The linkages of a pond crawler's grab have six pivots, and all should use the same bearing piece. That makes twelve a year.

At each pivot an acetal plate, 4 mm thick with a 5.1 mm eye, swings on a fixed part. An M3 screw goes through the pivot into that part and has to be fully tight. At four pivots its thread is in aluminium or in a brass insert. At the lower jaw's two it passes a 3.2 mm hole in a PA12 web, into a locknut sunk in the web's far side. Its head is 5.5 to 5.7 mm across, hardly larger than the eye. The plate must still swing freely, and must not work its way off over the head.

The hardest-worked pivot carries about 250 N across its axis when a servo stalls. Movement is slow and never a full turn. The pivots run under water with fine grit and get no grease.

A tight screw and a free plate need something solid between them. The sleeve is clamped by the screw, and the plate turns on the sleeve.

It is 303 stainless, turned, drilled and parted off in one chucking, then tumbled to take off burrs. Steel on acetal runs without grease. The outside is 5 mm, which gives 0.1 mm of play in the eye. At 250 N the pressure is 250 / (5 x 4) = 12.5 MPa, acceptable for slow swinging.

The plain part is 4.4 mm long for a 4 mm plate, so on metal 0.4 mm of end play stays however hard the screw is tightened.

The lower jaw's two pivots miss a need: as drawn, they can't take a fully tight screw. There the sleeve stands on PA12 with a ring 4.6 mm outside and 3.2 mm inside, or 8.6 mm². At 1 N m an M3 screw pulls with about 1 / (0.2 x 0.003) = 1,670 N, which is 190 MPa. PA12 yields near 45 MPa, so the sleeve would sink in and the plate could bind. The webs must change: bore each hole out to 5 mm and fit a spacer of cold-drawn 303, 5 mm outside, 3.2 mm inside and 2.3 mm long, which is the web's thickness under the nut. The screw then clamps sleeve, spacer and locknut steel on steel, and 190 MPa is well below that bar's yield of about 400 MPa. Until the spacers are in, tighten these two by only 0.1 N m beyond the locknut's drag: 167 N, or 19 MPa. The locknut keeps them from working loose.

The screw's head would overlap the eye by only 0.2 to 0.3 mm all round. A flange 7 mm across and 0.6 mm thick raises that to almost 1 mm. The bore is 3.1 mm, close to the screw, so the sleeve stays central.

The model, in CadQuery:

```python
"""Pivot sleeve."""

import cadquery as cq

PIVOT_D, PIVOT_L, PIVOT_FLANGE_D, PIVOT_FLANGE_T, PIVOT_BORE = 5, 4.4, 7, 0.6, 3.1


def turn(profile):
    """An outline in r, z, revolved about z."""
    return cq.Workplane("XZ").polyline(profile).close().revolve(360, (0, 0), (0, 1))


r, top = PIVOT_D / 2, PIVOT_L + PIVOT_FLANGE_T
sleeve = turn([
    (PIVOT_BORE / 2, 0),
    (r - 0.2, 0),
    (r, 0.2),
    (r, PIVOT_L),
    (PIVOT_FLANGE_D / 2, PIVOT_L),
    (PIVOT_FLANGE_D / 2, top),
    (PIVOT_BORE / 2, top),
])

result = sleeve
```
